The top of a bench-top robot's base closes the frame and carries two table modules. Measured with x from the middle and y back from the machine's front, it lies between side walls at x ±285, a fascia ending at y 50 and a rear panel starting at y 605, on 20 mm wide cross members at y 110, 310 and 510, into which the modules' M5 screws pass at x ±92 and ±178. Each module arrives from above with a motor 56.4 mm square hanging under it, centred at x −117 or 153, y 572, and a sensor lead at x −133 or 137, y 490; it can press with 225 N between two cross members. Also to be held are, at x ±265, M12 sockets (y 557) and M8 air unions (y 577, 593), at x ±238 the M3 screws of cable chains (y 463, 471), and underneath an M4 earth screw at (165, 470). The yearly need is 200.

A flat plate with many openings suits laser cutting, with the small holes drilled and tapped in a jig. I take 6061 aluminium, 6.35 mm thick, powder coated. The coat insulates, so a spot 12 mm across round the earth screw's hole is masked on the underside and stays bare metal, and the tapped holes are plugged while the plate is coated.

The thickness follows from the load. If a strip only 100 mm wide carries 225 N in the middle of a 200 mm span, it bends 0.25 mm at 17 MPa. The same thickness gives the chains' M3 holes 12 threads, so they need no nuts.

Each motor gets 2.8 mm of room all round to drop through. A closed window would leave a strip of only 1.5 mm behind it, so the two openings run out through the rear edge as notches. Their inner corners have a 3 mm radius.

The edges stand 0.3 mm off the side walls and the fascia, so the plate drops in without fitting. The modules' holes are 5.5 mm clearance holes, as their screws hold in the cross members.

CAD program (build123d, mm):

```python
"""Deck."""

import math
from build123d import *

CUT = Mode.SUBTRACT


def grid(us, vs):
    return [(u, v) for u in us for v in vs]


def both(size, middle=0):
    return (middle - size, middle + size)


PLATE = 6.35
PITCH = {2: 0.4, 3: 0.5, 4: 0.7, 5: 0.8, 6: 1, 8: 1.25}
CLEARANCE = {3: 3.4, 4: 4.5, 5: 5.5, 6: 6.6, 8: 9}
COUNTERBORE = {3: 6.1, 4: 7.6, 5: 9.3, 6: 11}
HALF_W = 310
SIDE_T = 25
INNER = HALF_W - SIDE_T
FASCIA_D = 50
CROSS_Y = (110, 310, 510)
DECK_REAR = 604.5
DECK_EARTH = (165, 470)
DECK_PORT_X, DECK_SOCKET_Y, DECK_AIR_Y = 265, 557, (577, 593)
Y_SPACING, Y_FRONT = 270, 52
BED_SCREWS = grid(both(43), [y - Y_FRONT for y in CROSS_Y])
Y_LANE = 18
Y_MOTOR = 520
Y_SENSOR_X, Y_WIRE_HOLE = 2, 438
Y_CHAIN_X = 238
Y_CHAIN_END = 476
CHAIN_SCREWS = (5, 13)
BASE = Pos(0, 0, 0)
HOLE_TABLE = []  # every hole of the pieces built so far, as on a drawing


def along(way):
    return Vector(*[(axis == way[1]) * (1 if way[0] == "+" else -1) for axis in "XYZ"])


def point(axis, level, uv):
    return Vector(*uv[:"XYZ".index(axis)], level, *uv["XYZ".index(axis):])


def facing(way, level, uv):
    """The place at (u, v) on that level whose z points that way."""
    return Plane(point(way[1], level, uv), x_dir=(0, 1, 0) if way[1] == "X" else (1, 0, 0), z_dir=along(way)).location


def plane(axis, level):
    return {"X": Plane.YZ.offset(level), "Y": Plane.XZ.offset(-level), "Z": Plane.XY.offset(level)}[axis]


def outline(corners):
    """A sketch through corners (u, v) or (u, v, radius)."""
    turn = sum(a[0] * b[1] - a[1] * b[0] for a, b in zip(corners, corners[1:] + corners[:1]))
    with BuildSketch() as sketch:
        Polygon(*[c[:2] for c in (corners if turn > 0 else corners[::-1])], align=None)
        for u, v, r in [c for c in corners if len(c) > 2 and c[2]]:
            fillet(sketch.vertices().sort_by_distance((u, v, 0))[0], r)
    return sketch.sketch


def oblong(us, vs, r=0):
    return [(us[0], vs[0], r), (us[1], vs[0], r), (us[1], vs[1], r), (us[0], vs[1], r)]


def prism(axis, section, span, mode=Mode.ADD):
    """Extrudes a sketch, or the outline through corners, over a span of that axis."""
    sketch = outline(section) if isinstance(section, list) else section
    extrude(plane(axis, min(span)) * sketch, amount=max(span) - min(span), dir=along("+" + axis), mode=mode)


def block(xs, ys, zs, r=0, mode=Mode.ADD):
    prism("Z", oblong(xs, ys, r), zs, mode)


def turned(profile):
    """The solid that a profile (radius, z) sweeps about z."""
    with BuildPart() as body:
        with BuildSketch(Plane.XZ):
            add(outline(profile))
        revolve(axis=Axis.Z)
    return body.part


def cut_holes(profile, places):
    cutter = turned([(0, 0), *profile])
    add([cutter.moved(place) for place in places], mode=CUT)


def sink(way, level, points, profile, frame, **sizes):
    places = [frame * facing(way, level, uv) for uv in points]
    cut_holes(profile, places)
    plain = dict(counterbore=None, countersink=None, fit=False, flat=False)
    HOLE_TABLE.extend({"at": place.position, "way": Plane(place).z_dir, **plain, **sizes} for place in places)


def drill_point(d):
    return d / 2 / math.tan(math.radians(59))


def drill(way, level, points, d, depth, blind=False, counterbore=None, countersink=None, fit=False, flat=False, frame=BASE):
    """Holes that start on the level and run that way. counterbore: (diameter, depth); fit: reamed or bored; flat: with a flat floor."""
    mouth = [(d / 2, 0)]
    if counterbore:
        mouth = [(counterbore[0] / 2, 0), (counterbore[0] / 2, counterbore[1]), (d / 2, counterbore[1])]
    elif countersink:
        mouth = [(countersink / 2, 0), (d / 2, (countersink - d) / 2)]
    end = [(d / 2, depth), (0, depth + (drill_point(d) if blind and not flat else 0))]
    sink(way, level, points, mouth + end, frame, d=d, depth=depth, blind=blind or flat, counterbore=counterbore, countersink=countersink, fit=fit, flat=flat)


def clear(way, level, points, thread, depth, sunk=0, cone=False, frame=BASE):
    """Clearance holes for screws, counterbored so deep or countersunk."""
    drill(way, level, points, CLEARANCE[thread], depth, counterbore=sunk and (COUNTERBORE[thread], sunk), countersink=cone and 2.24 * thread, frame=frame)


def tap(way, level, points, d, depth, through=False, ported=False, pitch=None, frame=BASE):
    """Tapped holes; ported: in a screw port that the extrusion has already."""
    pitch = pitch or PITCH[d]
    core, drilled = d - pitch, depth + 3 * pitch
    end = [(0, depth)] if through or ported else [(core / 2, depth), (core / 2, drilled), (0, drilled + drill_point(core))]
    sink(way, level, points, [(d / 2, 0), (d / 2, depth), *end], frame, d=core, depth=depth if through else drilled, blind=not through, tap=d, pitch=pitch, threaded=depth)


with BuildPart() as deck:
    block(both(INNER - 0.3), (FASCIA_D + 0.3, DECK_REAR), (-PLATE, 0))
    for hand in (-1, 1):
        x = hand * Y_SPACING / 2
        block(both(31, x + Y_LANE), (Y_FRONT + Y_MOTOR - 31, DECK_REAR + 9), (-PLATE, 0), 3, CUT)  # for a Y motor
        clear("-Z", 0, [(x + u, Y_FRONT + v) for u, v in BED_SCREWS], 5, PLATE)
        drill("-Z", 0, [(x + Y_SENSOR_X, Y_FRONT + Y_WIRE_HOLE)], 12, PLATE)
        drill("-Z", 0, grid([hand * DECK_PORT_X], DECK_AIR_Y), 8.2, PLATE)
        drill("-Z", 0, [(hand * DECK_PORT_X, DECK_SOCKET_Y)], 12.2, PLATE)
        tap("-Z", 0, [(hand * Y_CHAIN_X, Y_CHAIN_END - s) for s in CHAIN_SCREWS], 3, PLATE, through=True)
    tap("+Z", -PLATE, [DECK_EARTH], 4, PLATE, through=True)

result = deck.part
```
